A screw ram in a combat robot rocks on two shoulder screws, one at each side. Each screw's 12 mm shoulder runs in a bush that sits in a steel cheek of the jaw; that bush is your part. Two a year.

The cheek is 6 mm thick with a 16 mm reamed hole. On its inner side the ram's aluminium ear stands 2 mm away. The bush must keep the ear off the steel and leave 0.5 mm of end play.

The ram pulls with 4.4 kN, briefly 6 kN, shared by both sides. It rocks through about 11 degrees, slowly, a few dozen times a bout. Expect dust, shocks and no care beyond grease at assembly.

Slow rocking under high load and shock suits a plain bush better than a rolling bearing, and phosphor bronze stands both the load and poor greasing. I turn it from bar with seat and bore in one chucking, so that they run true to each other.

The outside is 16.05 mm for a press fit in the 16 mm hole, and the bore 12.05 mm. Pressing in closes the bore by about 0.04 mm, which would leave a 12 mm shoulder only 0.01 mm of play, so it must be reamed back to 12.05 mm once the bush sits in the cheek. The body is 6 mm long, as thick as the cheek. A flange 22 mm across and 1.5 mm thick lies on the cheek's inner side; of the 2 mm gap it leaves the 0.5 mm of play, and the ear rubs on bronze instead of steel.

The bore runs on through the flange, 7.5 mm in all. Half of 6 kN on 12 x 7.5 mm is 33 MPa, which bronze takes easily at this speed. The edges are chamfered to lead the bush into the cheek and the screw into the bush.

CAD program (build123d, mm):

```python
"""Trunnion bush."""

from build123d import *

BUSH_FIT = 0.05
BUSH_PLAY = 0.05
RAM_PIN_D = 12
PIN_SEAT = 16
RAM_CHEEK_T = 6
TRUNNION_FLANGE = 1.5


def bush_profile(bore, seat, length, flange_d, flange):
    """A flanged bush; the flange stands on z = 0."""
    seat += BUSH_FIT
    return [(bore + 0.6, -length), (seat - 0.8, -length), (seat, 0.8 - length), (seat, 0), (flange_d, 0), (flange_d, flange), (bore + 0.6, flange), (bore, flange - 0.3), (bore, 0.3 - length)]


TRUNNION_BUSH_PROFILE = bush_profile(RAM_PIN_D + BUSH_PLAY, PIN_SEAT, RAM_CHEEK_T, 22, TRUNNION_FLANGE)
profile = TRUNNION_BUSH_PROFILE

with BuildPart() as body:
    with BuildSketch(Plane.XZ):
        Polygon(*[(d / 2, z) for d, z in profile], align=None)
    revolve(axis=Axis.Z)

result = body.part
```
